- Connects a robot's foot to its ankle block, which rolls ±20° in it.
- Datum: roll axis, running fore-aft; y back, z up, mm.
- Rear: a giant servo's 39 mm horn faces back at y 83.6; four M3 screws on a 28 mm circle.
- Front: the ankle block ends at y −30.4. A 7 mm spacer, 10 long, stands on it under a screw head.
- Between them the ankle sweeps a radius of 29.4 as far back as y 65.3, where the servo's lug screws end, and 22.7 from there to y 71. Behind that come only the servo's output and horn.
- Sole: flat top at z −37. Six 3.5 × 13 screws come up through it at x ±11, y −5, 33 and 71, with 7 mm of reach above it.
- The toe hinges at y −43, z −43.5 and lifts 45°.
- Springs stand beside the foot; stay within x ±32.
- Torque: 6.1 N m in roll and in pitch.
- Make 10 a year; floor use indoors.

A base plate with an upright cheek at each end supports the ankle on both sides. The base is 7.5 mm thick, so its top is at z −29.5. That just clears the sweep of 29.4, and takes in the full 7 mm reach of the six sole screws, about 4 mm of it full thread behind their points.

Both cheeks are 10 mm thick. The rear one is 44 mm wide and takes the roll torque at its root: 6,100 / (10 × 44² / 6) = 1.9 MPa. A ramp 9 mm high braces it, and a raised rim above the ramp guides the horn to its screw holes. The front cheek widens from 38 mm at the pivot to 44 mm at the sole. Its lower front edge is cut away so that the lifted toe can pass.

I print it in PLA standing on its base. The flat underside comes out true for the sole, and the low stress lets the layers lie across the cheeks.

The part in build123d (millimetres):

```python
"""Foot fork."""

import math
from collections import namedtuple
from build123d import *

SOLE = 50
Servo = namedtuple("Servo", "near far width below top lug lug_out hole_out hole_gap hole_d horn_top horn_d horn_t circle shaft_d boot")
GIANT = Servo(17, 49, 30, 42, 13, 4, 8.5, 4.5, 18, 4.2, 25.6, 39, 7, 28, 8, (8, 5.4, 5))  # quarter-scale case, holes 75 x 18
Fork = namedtuple("Fork", "servo half cheek radius gap bush grip")
BIG = Fork(GIANT, 39, 10, 22, 0.6, (7, 4.3, 10), 7.5)
SADDLE_T = 1.5
PLAY = 0.3
SLIP = 0.15
END_PLAY = 0.4
LEAD_IN = 0.6
PILOT = {2.2: 1.7, 2.9: 2.3, 3.5: 2.7, 4.2: 3.3}
CLEAR_M3 = 3.4
HEAD_BORE = 6.2
PIVOT_BORE = 8.6
FOOT_T = 13
FOOT_TOP = FOOT_T - SOLE
FOOT_FORK_FRONT, FOOT_FORK_REAR, FOOT_FORK_BASE, FOOT_SCREW_X, FOOT_SCREW_Y = -31, 83.6, 7.5, 11, (-5, 33, 71)
FOOT_CHEEK_R, FOOT_RAMP = 19, 9
X, Y, Z = Vector(1, 0, 0), Vector(0, 1, 0), Vector(0, 0, 1)
CUT = Mode.SUBTRACT


def site(x, y, z, up=Z, along=None):
    """A place whose z points along up; for a screw, the middle of the face under its head."""
    up = Vector(up)
    return Plane((x, y, z), x_dir=along or (Y if abs(up.X) > 0.9 else X), z_dir=up).location


def polar(radius, angle):
    return radius * math.cos(math.radians(angle)), radius * math.sin(math.radians(angle))


def servo_at(servo, horn_face, out, case):
    return site(*(Vector(horn_face) - out * servo.horn_top), out, case)


def horn_sites(servo, place, grip, clock=45):
    return [place * Pos(*polar(servo.circle / 2, clock + 90 * k), servo.horn_top + grip) for k in range(4)]


FOOT_SERVO = servo_at(GIANT, (0, FOOT_FORK_REAR, 0), Y, Z)
FOOT_SCREWS = [site(s * FOOT_SCREW_X, y, FOOT_TOP - 6, -Z) for s in (1, -1) for y in FOOT_SCREW_Y]
FOOT_PIVOT = site(0, FOOT_FORK_FRONT + BIG.gap - BIG.bush[2], 0, -Y)


def rounded(u, v, radius=0):
    """A rectangle between the limits u and v."""
    with BuildSketch() as sketch:
        with Locations((sum(u) / 2, sum(v) / 2)):
            Rectangle(abs(u[1] - u[0]), abs(v[1] - v[0]))
        if radius:
            fillet(sketch.vertices(), radius)
    return sketch.sketch


def outline(points, radius=0):
    turn = sum(a[0] * b[1] - b[0] * a[1] for a, b in zip(points, points[1:] + points[:1]))
    with BuildSketch() as sketch:
        Polygon(*(points if turn > 0 else points[::-1]), align=None)
        if radius:
            fillet(sketch.vertices(), radius)
    return sketch.sketch


def lobe(a, ra, b, rb):
    """Two circles and their tangents."""
    heading = math.degrees(math.atan2(b[1] - a[1], b[0] - a[0]))
    spread = math.degrees(math.acos((ra - rb) / math.dist(a, b)))
    on = lambda centre, r, angle: Vector(*centre) + Vector(*polar(r, heading + angle))
    with BuildSketch() as sketch:
        with BuildLine():
            ThreePointArc(on(a, ra, spread), on(a, ra, 180), on(a, ra, -spread))
            Line(on(a, ra, -spread), on(b, rb, -spread))
            ThreePointArc(on(b, rb, -spread), on(b, rb, 0), on(b, rb, spread))
            Line(on(b, rb, spread), on(a, ra, spread))
        make_face()
    return sketch.sketch


def tongue(radius, to, centre=(0, 0), angle=90):
    """A bar with a round end about centre, that runs so far in the direction of angle."""
    with BuildSketch() as sketch:
        with Locations(Pos(*centre) * Rot(0, 0, angle)):
            Circle(radius)
            Rectangle(to, 2 * radius, align=(Align.MIN, Align.CENTER))
    return sketch.sketch


def prism(sketch, axis, span, mode=Mode.ADD, edge=0):
    """Extrudes along "x" (sketch in y, z), "y" (in x, z) or "z" (in x, y); edge chamfers both ends."""
    low, high = sorted(span)
    plane = {"x": Plane.YZ.offset(low), "y": Plane.XZ.offset(-high), "z": Plane.XY.offset(low)}[axis]
    solid = extrude(plane * sketch, amount=high - low, dir=plane.z_dir, mode=Mode.PRIVATE).solid()
    if edge:
        ends = solid.faces().sort_by(Axis(plane.origin, plane.z_dir))
        solid = solid.chamfer(edge, None, [*ends[0].outer_wire().edges(), *ends[-1].outer_wire().edges()])
    add(solid, mode=mode)


def block(x, y, z, mode=Mode.ADD, radius=0, axis="z", edge=0):
    """A box between limits, its edges along axis rounded."""
    u, v, span = {"x": (y, z, x), "y": (x, z, y), "z": (x, y, z)}[axis]
    prism(rounded(u, v, radius), axis, span, mode, edge)


def pegs(places, d, span, mode=Mode.ADD):
    """A cylinder along the z of each place."""
    with Locations(*[p * Pos(0, 0, sum(span) / 2) for p in places]):
        Cylinder(d / 2, abs(span[1] - span[0]), mode=mode)


def pilots(places, screw, length):
    """Holes for thread-forming screws of that size and length."""
    pegs(places, PILOT[screw], (0, -length - 1), CUT)


def passes(places, depth, d=CLEAR_M3, head=0, above=0):
    """Clearance holes, counterbored for the head if asked."""
    pegs(places, d, (0.5, -depth), CUT)
    if head:
        pegs(places, head, (0, above), CUT)


def mouths(places, d, size=LEAD_IN):
    """Lead-ins of round bores that open at these places."""
    with Locations(*[p * Pos(0, 0, -size / 2) for p in places]):
        Cone(d / 2, d / 2 + size, size, mode=CUT)


def bush_bore(fork, places):
    """The bore that turns on the spacer, and a spot face that leaves end play under the screw's head."""
    pegs(places, fork.bush[0] + PLAY, (1, -fork.bush[2]), CUT)
    pegs(places, PIVOT_BORE if fork is BIG else HEAD_BORE, (1, -END_PLAY), CUT)
    mouths([p * Pos(0, 0, -END_PLAY) for p in places], fork.bush[0] + PLAY, PLAY)


def horn_holes(servo, place, thickness, grip, clock=45):
    """Four screws round the access hole of the horn's centre screw."""
    passes(horn_sites(servo, place, grip, clock), grip + 0.5, head=HEAD_BORE if grip < thickness else 0, above=thickness - grip + 0.1)
    pegs([place * Pos(0, 0, servo.horn_top)], 9 if servo is GIANT else 4.5, (-0.5, thickness + 0.1), CUT)


def spare_holes(place, thickness):
    """The other four holes of a giant horn's pattern."""
    passes(horn_sites(GIANT, place, thickness, 0), thickness + 0.5, 2.5)


def both(half):
    return -half, half


front, base = FOOT_FORK_FRONT - BIG.cheek, FOOT_TOP + FOOT_FORK_BASE
with BuildPart() as fork:
    with BuildSketch(mode=Mode.PRIVATE) as flared:
        add(lobe((0, 0), FOOT_CHEEK_R, (0, FOOT_TOP), BIG.radius))
        add(rounded(both(30), (FOOT_TOP, -70)), mode=CUT)
    prism(flared.sketch, "y", (front, FOOT_FORK_FRONT), edge=1)
    prism(tongue(BIG.radius, -FOOT_TOP, angle=-90), "y", (FOOT_FORK_REAR, FOOT_FORK_REAR + BIG.cheek), edge=1)
    block(both(BIG.radius), (FOOT_FORK_FRONT - 1, FOOT_FORK_REAR + 1), (FOOT_TOP, base))
    prism(outline([(FOOT_FORK_REAR - 2 * FOOT_RAMP, base), (FOOT_FORK_REAR + 1, base), (FOOT_FORK_REAR + 1, base + FOOT_RAMP)]), "x", both(BIG.radius))
    prism(outline([(front - 1, FOOT_TOP + 4), (front - 1, FOOT_TOP - 1), (front + 4, FOOT_TOP - 1)]), "x", both(30), CUT)  # room for the lifted toe
    block(both(16), (FOOT_FORK_REAR - SADDLE_T, FOOT_FORK_REAR + 1), (base, -13))  # the horn's saddle grows out of the ramp
    pegs([FOOT_SERVO * Pos(0, 0, GIANT.horn_top)], GIANT.horn_d + 2 * SLIP, (-SADDLE_T - 1, 0), CUT)
    horn_holes(GIANT, FOOT_SERVO, BIG.cheek, BIG.grip)
    spare_holes(FOOT_SERVO, BIG.cheek)
    bush_bore(BIG, [FOOT_PIVOT])
    pilots(FOOT_SCREWS, 3.5, 14)

result = fork.part
```
